Users of a small vacuum pump turn the vacuum down by letting room air into its inlet, and this part links the inlet to a hand-turned needle that must keep its setting. It stands on an upright Rp1/8 port in an iron casting, with 27 mm free all round the port's axis, and must end up with the needle's knob facing the front. Measured back from the face where the knob comes out, the closed needle has a 4 mm neck up to a shoulder at 5.5 mm, an O-ring at 7.25 mm that seals and brakes in a 7 mm bore, an M6 × 0.5 thread from 10.2 to 15 mm and a cone that shuts a 4 mm hole at 20.5 mm, and a 2 mm pin must stop it after 2.5 mm of lift, in dry air at 5 to 40 °C; 3,000 a year.

The part is a block full of bores, so it is made from 25 mm square bar in aluminium 6061-T6, which cuts fast and stands dry air. It is sawn, turned at the stem and drilled.

The R1/8 stem comes tight before its shoulder lands, so the body can be turned until it faces the front. Its corners swing at 17 mm radius, inside the free 27.

The needle's bores step down from the front on one axis: 8 mm mouth, 7 mm seal bore, thread, 5.5 mm chamber and 4 mm air hole, which opens at the back. A short cone leads the O-ring into its bore.

An upright drilling from the stem would break into the needle's thread. The 4 mm feed leans back by 10° and comes out between thread and seat.

The pin crosses 2 mm behind the front face and 3.1 mm above the needle's axis. The shoulder meets it after 2.5 mm, or five turns.

The part in CadQuery (millimetres):

```python
"""Valve body.

The origin is on the port's axis, at the shoulder of the stem, with z up.
The front face, where the knob comes out, is x = -12.5; the needle's axis is z = 22.
The stem's thread is R1/8; its taper of 1 in 16 is not drawn.
"""

import cadquery as cq

G18 = 9.73
FINE_PITCH = 0.5
PIPE_L = 8
PIPE_RELIEF = 1.8
VALVE_W, VALVE_H, VALVE_UP, VALVE_CORNER = 25, 30, 22, 1.5
VALVE_BORE = 7
VALVE_BORE_L = 9.5
VALVE_THREAD = 15.5
VALVE_SEAT = 20.5
VALVE_JET = 4
VALVE_FEED = 4
VALVE_MOUTH = 8
VALVE_MOUTH_L = 3.2
NEEDLE_D = 6
NEEDLE_NECK = 4
FEED_SLANT = 10
FEED_L = 30.5
PIN_D = 2
PIN_AT = 2
PIN_UP = VALVE_UP + (NEEDLE_NECK + PIN_D) / 2 + 0.1

PIPE_STEM = [(4.1, -PIPE_L), (G18 / 2, 0.8 - PIPE_L), (G18 / 2, -PIPE_RELIEF), (4.2, -PIPE_RELIEF), (4.2, 0)]

stem = cq.Workplane("XZ").polyline([(0, -PIPE_L), *PIPE_STEM, (0, 0)]).close().revolve(360, (0, 0), (0, 1))

# leans back to pass behind the needle's thread
feed = (
    cq.Workplane("XY", origin=(-0.2, 0, -PIPE_L))
    .transformed(rotate=(0, FEED_SLANT, 0))
    .circle(VALVE_FEED / 2)
    .extrude(FEED_L, both=True)
)

# stop pin
pin = (
    cq.Workplane("XZ")
    .center(PIN_AT - VALVE_W / 2, PIN_UP)
    .circle(PIN_D / 2)
    .extrude(VALVE_W, both=True)
)

# mouth, seal bore, M6 x 0.5, seat and air jet
bore = (
    cq.Workplane("XZ", origin=(-VALVE_W / 2, 0, VALVE_UP))
    .polyline([
        (0, 0),
        (0, VALVE_MOUTH / 2),
        (VALVE_MOUTH_L, VALVE_MOUTH / 2),
        (VALVE_MOUTH_L + 0.5, VALVE_BORE / 2),
        (VALVE_BORE_L, VALVE_BORE / 2),
        (VALVE_BORE_L, NEEDLE_D / 2),
        (VALVE_THREAD, NEEDLE_D / 2),
        (VALVE_THREAD, (NEEDLE_D - FINE_PITCH) / 2),
        (VALVE_SEAT, (NEEDLE_D - FINE_PITCH) / 2),
        (VALVE_SEAT, VALVE_JET / 2),
        (VALVE_W + 1, VALVE_JET / 2),
        (VALVE_W + 1, 0),
    ])
    .close()
    .revolve(360, (0, 0), (1, 0))
)

result = (
    cq.Workplane("XY")
    .box(VALVE_W, VALVE_W, VALVE_H, centered=(True, True, False))
    .edges("|Z")
    .fillet(VALVE_CORNER)
    .union(stem)
    .cut(feed)
    .cut(pin)
    .cut(bore)
)
```
